- Joins a mower blade to the engine's crankshaft.
- Datum: the lower face of the belt pulley, which seats on this part. The blade's top face lies 75 mm below.
- Shaft: 25 mm in diameter, ending 49 mm below the datum, with an 8 x 7 mm key over the first 44 mm below the datum.
- An M10 bolt from below clamps blade, this part and pulley to the shaft.
- The blade is a 55 x 4 mm bar. Two M5 shear bolts, 12 mm long, drive it at 32 mm from the axis.
- A cover round the shaft has a 46 mm hole.
- Torque: 13 N m in work at 3,100 rpm; 220 N m when the shear bolts break.
- Wet grass, stones.
- 600 a year.

It must run true at 3,100 rpm, so I turn it from C45 in one piece, then broach the keyway and tap two M5 holes. Zinc plating protects it.

The length is the given 75 mm. The body is 40 mm in diameter, which passes the cover's 46 mm hole with 3 mm all round and leaves 3.7 mm of steel outside the keyway's corners.

At the blade end the body widens to an 80 mm flange, 10 mm thick. It supports the blade beyond the shear bolts and leaves 5.5 mm of steel outside their threads. The bolts pass 4 mm of blade and enter 8 mm of thread.

The key must outlast the shear bolts. At 220 N m it carries 220 / 0.0125 = 17.6 kN. With 3 mm of its height in the hub over about 40 mm of length, the pressure is near 147 MPa, well below the yield of C45. The shear bolts therefore give way before the key.

CAD program (CadQuery, mm):

```python
"""Blade hub. The blade lies against z = 0; the brief's datum, the pulley's lower face, is at z = 75."""

import cadquery as cq

SHAFT_D = 25
KEY_W = 8
KEYWAY = 15.8
HUB_D, HUB_FLANGE_D, HUB_FLANGE_T, HUB_PCD = 40, 80, 10, 64
BLADE_HUB_L = 75
SHEAR_BOLT = 5

body, flange, bore = HUB_D / 2, HUB_FLANGE_D / 2, SHAFT_D / 2
length = BLADE_HUB_L

# The outside, from the end at z = 0.
hub_profile = [
    (flange - 0.5, 0),
    (flange, 0.5),
    (flange, HUB_FLANGE_T - 0.5),
    (flange - 0.5, HUB_FLANGE_T),
    (body, HUB_FLANGE_T),
    (body, length - 0.5),
    (body - 0.5, length),
]
bore_profile = [(bore + 0.5, length), (bore, length - 0.5), (bore, 0.5), (bore + 0.5, 0)]

hub = (
    cq.Workplane("XZ")
    .polyline(hub_profile + bore_profile)
    .close()
    .revolve(360, (0, 0), (0, 1))
)

keyway = cq.Workplane("XY").box(KEYWAY, KEY_W, length, centered=(False, True, False))

blade_bolts = (
    cq.Workplane("XY")
    .polarArray(HUB_PCD / 2, 0, 360, 2)
    .circle(SHEAR_BOLT / 2)
    .extrude(HUB_FLANGE_T)
)

result = hub.cut(keyway).cut(blade_bolts)
```
